The forearm of a robot is rolled by a small servo motor, and this pinion is the first gear on its shaft. From the motor's flange face, the plain 10 mm shaft is 27 mm long and can be cross-drilled 3 mm at 11 mm. Its first 5 mm are a 12 mm shoulder, which the pinion must clear. The motor's plate surrounds it with a 24 mm hole from 3.5 to 8 mm, through which the fitted pinion must pass. The driven wheel has 54 teeth of module 1 between 16 and 26 mm, with its centre 36 mm away. Peak torque is 1.7 N·m in both directions, at up to 4,200 rpm in grease. One thousand are needed yearly.

A centre distance of 36 mm leaves 18 teeth, 20 mm over the tips, which pass the 24 mm hole. The root is 15.5 mm across and the bore 10.02, so only 2.7 mm of wall remains. A keyway would take about half of that.

I use a 3 mm cross pin instead, through a 14 mm hub behind the teeth. It carries 1.7/0.01 = 170 N at each side of the shaft. The hub is smaller than the root, so the hob runs out freely over it.

The teeth are 12 mm long and overlap the wheel by 1 mm at each end. Tooth force is 1.7/0.009 = 190 N, some 60 MPa at the root. Case-hardened 16MnCr5 is chosen for wear, as the smaller gear meets each tooth three times as often.

CAD program (FreeCAD, mm):

```python
"""J4 pinion."""

import math
import FreeCAD as App
import Part
from FreeCAD import Vector


def polar(radius, degrees, about=(0, 0)):
    return about[0] + radius * math.cos(math.radians(degrees)), about[1] + radius * math.sin(math.radians(degrees))


PRESSURE_ANGLE = 20
HOBBED = 0.06


def flank(module, teeth, thinned):
    """(radius, half angle) up one involute flank."""
    involute = lambda angle: math.tan(angle) - angle
    pitch = module * teeth / 2
    base, root = pitch * math.cos(math.radians(PRESSURE_ANGLE)), pitch - 1.25 * module
    half = (math.pi / 2 - thinned) / teeth + involute(math.radians(PRESSURE_ANGLE))
    radii = [base + (pitch + module - base) * (k / 5) ** 1.4 for k in range(6)]
    return [(root, half)] + [(r, half - involute(math.acos(min(1, base / r)))) for r in radii]


def spline(points):
    curve = Part.BSplineCurve()
    curve.interpolate(points)
    return curve.toShape()


def gear_outline(module, teeth, z, thinned):
    side, edges = flank(module, teeth, thinned), []
    for k in range(teeth):
        at = lambda r, angle: Vector(*polar(r, math.degrees(angle) + 360 * k / teeth), z)
        up, down = [at(r, -a) for r, a in side], [at(r, a) for r, a in reversed(side)]
        edges += [
            Part.LineSegment(up[0], up[1]).toShape(),
            spline(up[1:]),
            Part.Arc(up[-1], at(side[-1][0], 0), down[0]).toShape(),
            spline(down[:-1]),
            Part.LineSegment(down[-2], down[-1]).toShape(),
            Part.LineSegment(down[-1], at(side[0][0], 2 * math.pi / teeth - side[0][1])).toShape(),
        ]
    return Part.Face(Part.Wire(edges))


J4_MOTOR_AT = 150
module, teeth = 1, 18
z0, z1 = J4_MOTOR_AT - 135, 27
bore = 10 + 0.02
hub, hub_at = 14, 7
pin, pin_at = 3, 11

pinion = gear_outline(module, teeth, z0, HOBBED).extrude(Vector(0, 0, z1 - z0))
pinion = pinion.fuse(Part.makeCylinder(hub / 2, z0 - hub_at, Vector(0, 0, hub_at))).removeSplitter()

inside = Part.makePolygon([
    Vector(0, 0, hub_at),
    Vector(bore / 2 + 0.4, 0, hub_at),
    Vector(bore / 2, 0, hub_at + 0.4),
    Vector(bore / 2, 0, z1 - 0.4),
    Vector(bore / 2 + 0.4, 0, z1),
    Vector(0, 0, z1),
    Vector(0, 0, hub_at),
])
pinion = pinion.cut(Part.Face(inside).revolve(Vector(0, 0, 0), Vector(0, 0, 1), 360))
pinion = pinion.cut(Part.makeCylinder(pin / 2, 2 * hub, Vector(-hub, 0, pin_at), Vector(1, 0, 0)))

result = pinion
Part.show(result)
```
